Behind a window in a toy robot's lower shell sit its sockets and switches, and this part fills the window, frames them and carries their circuit board. Take x outward from the robot's vertical axis, y sideways and z from the window's centre, which is 50 mm above the desk: the window is 58.9 x 22.3 mm with round ends, in a 2.4 mm wall whose skin is an arc of 58.6 mm radius centred at x 52.3, z 19.6 and turned about the robot's axis; two posts for 2.9 mm screws end at x 84, y ±36.5, z -3. The board's front face lies at x 88.5, with 2.2 mm screws at y ±26.5, a USB-C socket at y -16 and a USB-A at y 1 (mouths 8.34 x 2.56 and 12.5 x 5.12 mm, both ending at x 98.3), a reset switch worked by a pin at y 11.8 and a 6.8 mm button at y 19. Plugs push in with up to 35 N; 60,000 a year.

Plugs go in along x, so I draw the mould along x too, in white ABS to match the shell. The visible face is 58.6 x 22 mm, trimmed to the shell's curve. Inside a narrow rim it drops to a flat floor at x 98.5, which puts the socket mouths 0.2 mm behind the surface and keeps the button out of harm's way.

A flange 1.75 mm thick lies behind the wall, so pulling a plug draws the panel against the shell. Pushing one in loads the two ears on the shell's posts; at the USB-C socket the nearer ear takes 35 x 52.5 / 73 = 25 N. The ears are forks, not holes: a closed screw hole across the draw would need a slide. Two bosses reach back to the board at x 88.5. A third, with a 1.5 mm bore, guides a pin to the reset switch. The openings leave 0.5 mm round each socket mouth, and the button's hole is 7.3 mm.

The model, in FreeCAD:

```python
"""Port panel. Here z counts from the desk, so the window's centre is at z 50; the bowl is the robot's lower shell."""

import math
import FreeCAD as App
import Part
from FreeCAD import Vector

WALL = 2.4
DRAFT = 0.7
LEAN = math.tan(math.radians(DRAFT))
FAR = 200
CLEAR = 3.2
SMALL_BOSS = 4.6
SMALL_PILOT = 1.8
BOWL_TOP = 67
BOWL_NET = [(0, 6), (25, 6), (68.3, 8.5), (98.3, 28.5), (110.2, 51.7), (110.7, BOWL_TOP)]
PORT_Z, PORT_W, PORT_H, PORT_RIM = 50, 58.6, 22, 2.7
PORT_FLOOR = 98.5
USB_C_Y, USB_A_Y, RESET_Y, BUTTON_Y = -16, 1, 11.8, 19
USB_C_MOUTH, USB_A_MOUTH = (8.34, 2.56), (12.5, 5.12)  # USB Type-C and Type-A receptacles
BUTTON_D, RESET_D = 7, 1.5
PORT_BOARD_X = 88.5
PORT_SCREW_Y = 26.5
PANEL_T = 1.8
EAR_X, EAR_Y, EAR_Z = 84, 36.5, 47

ORIGIN, UP = Vector(0, 0, 0), Vector(0, 0, 1)


def outlined(corners):
    """A flat face from its corners."""
    points = [Vector(*c) for c in corners]
    return Part.Face(Part.makePolygon(points + points[:1]))


def turned(*profile, angle=360):
    """A body of revolution about z, from (radius, height) corners."""
    return outlined([(r, 0, z) for r, z in profile]).revolve(ORIGIN, UP, angle)


def post(d, root, tip):
    """A drafted boss, d across at its tip."""
    return turned((0, root), (d / 2 + LEAN * abs(tip - root), root), (d / 2, tip), (0, tip))


def bore(d, mouth, end, narrowing=0.0):
    """A cored hole with a lead-in at its mouth."""
    way = math.copysign(0.4, end - mouth)
    return turned((0, mouth), (d / 2 + 0.3, mouth), (d / 2, mouth + way), (d / 2 - narrowing, end), (0, end))


def pilot(d, mouth, end):
    """A drafted hole for a thread-forming screw, d across at the middle of the thread."""
    return bore(d + 0.08, mouth, end, 0.01 * abs(end - mouth))


def slab(w, h, root, tip, draft=0):
    """A block with round ends, w by h at its root, that narrows toward its tip."""
    side = (w - h) / 2
    wide = h / 2
    narrow = wide - abs(tip - root) * math.tan(math.radians(draft))
    middle = outlined([(-side, -wide, root), (-side, wide, root), (-side, narrow, tip), (-side, -narrow, tip)])
    middle = middle.extrude(Vector(2 * side, 0, 0))
    end = turned((0, root), (wide, root), (narrow, tip), (0, tip), angle=180)
    ends = [end.rotated(ORIGIN, UP, -90).translated(Vector(side, 0, 0)),
            end.rotated(ORIGIN, UP, 90).translated(Vector(-side, 0, 0))]
    return middle.multiFuse(ends).removeSplitter()


def wedge(w, root, tip, draft=DRAFT):
    """An upright block along x, w thick at its root, that narrows toward its tip."""
    wide = w / 2
    narrow = wide - abs(tip - root) * math.tan(math.radians(draft))
    return outlined([(root, -wide, 0), (root, wide, 0), (tip, narrow, 0), (tip, -narrow, 0)]).extrude(Vector(0, 0, FAR))


def across(outline, y0=-FAR, y1=FAR):
    """An outline in (x, z), drawn out along y."""
    return outlined([(x, y0, z) for x, z in outline]).extrude(Vector(0, y1 - y0, 0))


def faired(net, t):
    """The row at t (0 to 1) on the cubic B-spline that the rows of net control."""
    spans = len(net) - 3
    knots, k = [0, 0, 0, *range(spans + 1), spans, spans, spans], min(int(t * spans), spans - 1)
    rows = list(net[k:k + 4])
    for step in (1, 2, 3):
        for j in range(3, step - 1, -1):
            f = (t * spans - knots[j + k]) / (knots[j + k + 4 - step] - knots[j + k])
            rows[j] = [a + (b - a) * f for a, b in zip(rows[j - 1], rows[j])]
    return rows[3]


def evenly(net, count):
    """Rows at even steps along the (radius, height) profile, each with the profile's outward normal."""
    fine = [faired(net, k / 2000) for k in range(2001)]
    run = [0]
    for a, b in zip(fine, fine[1:]):
        run.append(run[-1] + math.hypot(b[0] - a[0], b[1] - a[1]))
    out = []
    for k in range(count + 1):
        i = min(range(2001), key=lambda j: abs(run[j] - run[-1] * k / count))
        a, b = fine[max(i - 1, 0)], fine[min(i + 1, 2000)]
        out.append((fine[i], Vector(b[1] - a[1], 0, a[0] - b[0]).normalize()))
    return out


def dish(depth, top=BOWL_TOP + 6):
    """The bowl without its feet, depth under the skin."""
    rows = evenly(BOWL_NET, 12)
    points = [Vector(0, 0, BOWL_NET[0][1] + depth)]
    points += [Vector(r - depth * n.x, 0, z - depth * n.z) for (r, z), n in rows[1:]]
    points.append(Vector(points[-1].x - 0.1, 0, top))
    side = Part.BSplineCurve()
    side.interpolate(Points=points, InitialTangent=Vector(1, 0, 0), FinalTangent=Vector(-0.06, 0, 1))
    centre = Vector(0, 0, top)
    wire = Part.Wire([side.toShape(),
                      Part.LineSegment(points[-1], centre).toShape(),
                      Part.LineSegment(centre, points[0]).toShape()])
    return Part.Face(wire).revolve(ORIGIN, UP, 360).rotated(ORIGIN, UP, 155)


def at_port(shape, y=0):
    """Stands a shape drawn along z on the port panel's centre line, along x, and shifts it by y."""
    # x turns to y, y to z and z to x
    place = App.Placement(Vector(0, y, PORT_Z), App.Rotation(Vector(1, 1, 1), 120))
    return shape.transformed(place.toMatrix())


def port_tub(inset, x0, x1, draft):
    return at_port(slab(PORT_W - 2 * inset, PORT_H - 2 * inset, x0, x1, draft))


def port_openings():
    x0, x1 = PORT_BOARD_X + 2, PORT_FLOOR + 1
    w, h = USB_A_MOUTH[0] + 1, USB_A_MOUTH[1] + 1
    usb_a = Part.makeBox(w, h, x1 - x0, Vector(-w / 2, -h / 2, x0))
    usb_a = usb_a.makeFillet(0.6, [e for e in usb_a.Edges if abs(e.CenterOfMass.z - (x0 + x1) / 2) < 0.01])
    return [at_port(slab(USB_C_MOUTH[0] + 1, USB_C_MOUTH[1] + 1, x0, x1), USB_C_Y),
            at_port(usb_a, USB_A_Y),
            at_port(post(RESET_D, x0, x1), RESET_Y),
            at_port(Part.makeCylinder((BUTTON_D + 0.3) / 2, x1 - x0, Vector(0, 0, x0)), BUTTON_Y)]


def ear_section():
    low, high = EAR_Z, EAR_Z + 2
    return [(EAR_X - 4.5, low + 0.04), (110, low - 0.26), (110, high + 0.26), (EAR_X - 4.5, high - 0.04)]


back = PORT_FLOOR - PANEL_T
panel = port_tub(0, back, 115, 0).common(dish(0))
flange = slab(PORT_W + 5, PORT_H + 3.5, 80, 115)
low = EAR_Z - PORT_Z - 0.4
flange = flange.fuse(Part.makeBox(2 * EAR_Y + 9, 6 - low, 35, Vector(-EAR_Y - 4.5, low, 80))).removeSplitter()
panel = panel.fuse(at_port(flange).common(dish(WALL + 0.05))).removeSplitter()  # a flange behind the bowl's wall
panel = panel.cut(dish(WALL + 1.8, BOWL_TOP + 9))
panel = panel.fuse(port_tub(0.2, 112, back, 1).common(dish(WALL + 1.2))).removeSplitter()

fork = across(ear_section()).common(wedge(8.7, 110, EAR_X - 5))
fork = fork.cut(Part.makeCylinder(CLEAR / 2, 4, Vector(EAR_X, 0, EAR_Z - 1)))
fork = fork.cut(wedge(CLEAR + 0.2, EAR_X - 5, EAR_X, 1.5))
ear_bowl = dish(WALL + 0.9)
for y in (-EAR_Y, EAR_Y):  # forked ears on the bowl's posts
    panel = panel.fuse(fork.translated(Vector(0, y, 0)).common(ear_bowl)).removeSplitter()

for y in (-PORT_SCREW_Y, PORT_SCREW_Y):
    panel = panel.fuse(at_port(post(SMALL_BOSS, back + 0.5, PORT_BOARD_X), y)).removeSplitter()
# guides a pin to the reset switch
panel = panel.fuse(at_port(post(3.6, back + 0.5, PORT_BOARD_X + 3), RESET_Y)).removeSplitter()
for y in (-PORT_SCREW_Y, PORT_SCREW_Y):
    panel = panel.cut(at_port(pilot(SMALL_PILOT, PORT_BOARD_X, back - 0.5), y))

hollow = port_tub(PORT_RIM - 0.2, 115, PORT_FLOOR, 1.5)
hollow = hollow.makeFillet(0.8, [e for e in hollow.Edges if abs(e.CenterOfMass.x - PORT_FLOOR) < 0.01])
panel = panel.cut(hollow)
for opening in port_openings():
    panel = panel.cut(opening)

result = panel.removeSplitter()
Part.show(result)
```
